Job: one of two equal sides of the rocker, which joins the rear ends of the lift's lower arm and upper link and holds the top link that keeps the tools level. Datum: the lower arm's rear pivot, x forward, z up.

Neighbours:
- lower pivot at (0, 0): a boss 34.9 mm in diameter and 72 mm long, welded into both sides
- web, 110 mm long and 6.35 mm thick, welded between the sides and holding them 55 mm apart; its middle is at (66, 103), and it runs along the line from the lower pivot to the parking pin
- upper link at (176, 276): 20 mm pin; link and bush flanges are 53.8 mm wide
- top link at (176, 376): 20 mm pin; eye and spacers are 54.2 mm wide. It pulls down and back at 39° with 7.4 kN when 250 kg of tools hang behind
- parking pin, 19 mm, at (119, 187): up to 40 kN if the cylinder is driven against it
- M6 screws, 38 mm from each 20 mm pin, stop the pins turning
- the tool saddle's inner faces, 76.2 mm apart, pass outside the pair

Used outdoors; 80 a year.

Three pivots and a parking pin in one plane call for a flat profile, laser-cut from 9.5 mm S235. With 55 mm between the plates, the pair is 74.1 mm wide and clears the saddle by 1 mm a side. The link keeps 1.2 mm of play inside, and the top link's eye 0.8 mm.

The largest bending from the tools is at the upper link's pin. The top link's horizontal pull, 5.7 kN, acts 100 mm above it: 574 N m. The plate is about 83 mm wide there, less the hole, so the pair sees 27 MPa.

The plate bulges forward round the parking pin's hole. A forgotten pin presses on it with 40 kN over two plates, or 110 MPa. The hole is 19.6 mm, for a hand fit.

The lower hole is 35.2 mm, to take the boss before welding. The 20 mm pin holes are reamed in line once the pair is welded, because weld shrinkage would otherwise bind the pins.

The model, in OpenSCAD:

```openscad
// Rocker plate, drawn where it stands on the robot with the lift fully raised: x = 0 is the cabinet's back, z = 0 the ground.
// The lower pivot, which is the brief's datum, lies here at x = -851.4, z = 986.4.

$fn = 96;

eps = 0.01;

PLATE_10 = 9.53;
PIN_BORE = 20;
BOSS_HOLE = 35.2;
FLAG_REACH = 38;
FLAG_SCREW = 6;
LINK_L = 760;
LIFT_ANGLE = 39.5;
ARM_PIVOT = [-265, 503];
LINK_PIVOT = [-89, 779];
LINK_RUN = LINK_L * [-cos(LIFT_ANGLE), sin(LIFT_ANGLE)];
ARM_END = ARM_PIVOT + LINK_RUN;
LINK_END = LINK_PIVOT + LINK_RUN;
APEX = LINK_END + [0, 100];
PARK_AT = [-732, 1173];
PARK_HOLE = 19.6;

function unit(v) = v / norm(v);

function polar(centre, radius, angle) = centre + radius * [cos(angle), sin(angle)];

// The arc of the given radius that rounds corner p between its neighbours a and b.
function corner_arc(a, p, b, radius) =
    let (
        u = unit(a - p),
        w = unit(b - p),
        half = acos(u * w) / 2,
        centre = p + unit(u + w) * radius / sin(half),
        start = p + u * radius / tan(half) - centre,
        from = atan2(start[1], start[0]),
        sweep = sign(cross(p - a, b - p)) * (180 - 2 * half),
        steps = ceil($fn * abs(sweep) / 360)
    )
    [for (i = [0 : steps]) polar(centre, radius, from + sweep * i / steps)];

// A face through corners [u, v, radius].
module outline(corners) {
    n = len(corners);
    xy = [for (c = corners) [c[0], c[1]]];
    polygon([
        for (i = [0 : n - 1])
            each corner_arc(xy[(i + n - 1) % n], xy[i], xy[(i + 1) % n], corners[i][2])
    ]);
}

module hole(at, diameter) {
    translate([at[0], at[1], -PLATE_10 / 2 - eps])
        cylinder(d = diameter, h = PLATE_10 + 2 * eps);
}

bx = ARM_END[0];
bz = ARM_END[1];
cx = LINK_END[0];
cz = LINK_END[1];

module plate() {
    rotate([90, 0, 0])
        difference() {
            linear_extrude(height = PLATE_10, center = true)
                outline([
                    [bx - 47, bz - 10, 30],
                    [bx + 10, bz - 47, 30],
                    [PARK_AT[0] + 28, PARK_AT[1] - 75, 40],
                    [cx + 36, cz - 10, 60],
                    [cx + 32, APEX[1] + 32, 31],
                    [cx - 32, APEX[1] + 32, 31],
                    [cx - 34, cz + 30, 60],
                    [PARK_AT[0] - 40, PARK_AT[1] - 5, 60]
                ]);
            hole(ARM_END, BOSS_HOLE);
            for (at = [LINK_END, APEX])
                hole(at, PIN_BORE);
            for (at = [polar(LINK_END, FLAG_REACH, -120), polar(APEX, FLAG_REACH, -90)])
                hole(at, FLAG_SCREW);
            hole(PARK_AT, PARK_HOLE);
        }
}

plate();
```
